- Locks two hinge pins of a grapple linkage so that neither can slide or turn.
- It lies on the outer face of a link plate, 15 thick, between pins 115 apart.
- Each pin has a slot 8 wide that faces the other pin. The slot's flat floor is 15 from the pin's axis, and it begins 0.5 below the link's outer face.
- The link has two M8 threads on the line between the pins, 18 to either side of the middle. The screws are M8 × 20, each on a lock washer pair 13.5 across and 2.5 thick.
- Load: greased bronze drags each pin with up to 0.1 × 110 kN × 20 mm = 220 N m. The links' dry steel bores resist with about as much, so creep is what must be stopped.
- Mud, rain and knocks.
- 300 a year.

A flat bar that reaches into both slots locks both pins at once. It is laser cut from S355 plate, outline and holes in one pass.

The slot floors are 115 − 2 × 15 = 85 apart. The bar is 84.6 long, so it drops in with 0.2 at each end. Its square ends are 20 wide and face the flats, so a pin can turn only a degree or two before it touches.

The thickness is 6. The slot leaves 7.5 above the link's face, which still takes the bar when link and bar are over thickness and painted. The screws keep 20 − 2.5 − 6 = 11.5 of thread in the link.

Two 9 mm holes, 36 apart, give the M8 screws 1 mm of play, so the bar can settle between the pins before they are tightened. The 20 mm width also carries the whole washer.

CAD program (build123d, mm):

```python
"""Keeper. It lies on a link, and holds both pins against sliding and turning."""

from build123d import *

LINK_L = 115
BORE = 40
KEEPER_W = 20
KEEPER_T = 6
KEEPER_PLAY = 0.4
SLOT_DEPTH = 5
KEEPER_HOLE = 9
KEEPER_PITCH = 36
SLOT_FLOOR = BORE / 2 - SLOT_DEPTH
KEEPER_L = LINK_L - 2 * SLOT_FLOOR - KEEPER_PLAY
KEEPER_HOLES = [((LINK_L + s * KEEPER_PITCH) / 2, 0) for s in (-1, 1)]

with BuildPart() as part:
    with BuildSketch():
        with Locations((LINK_L / 2, 0)):
            RectangleRounded(KEEPER_L, KEEPER_W, 1)
        with Locations(*KEEPER_HOLES):
            Circle(KEEPER_HOLE / 2, mode=Mode.SUBTRACT)
    extrude(amount=KEEPER_T)

result = part.part
```
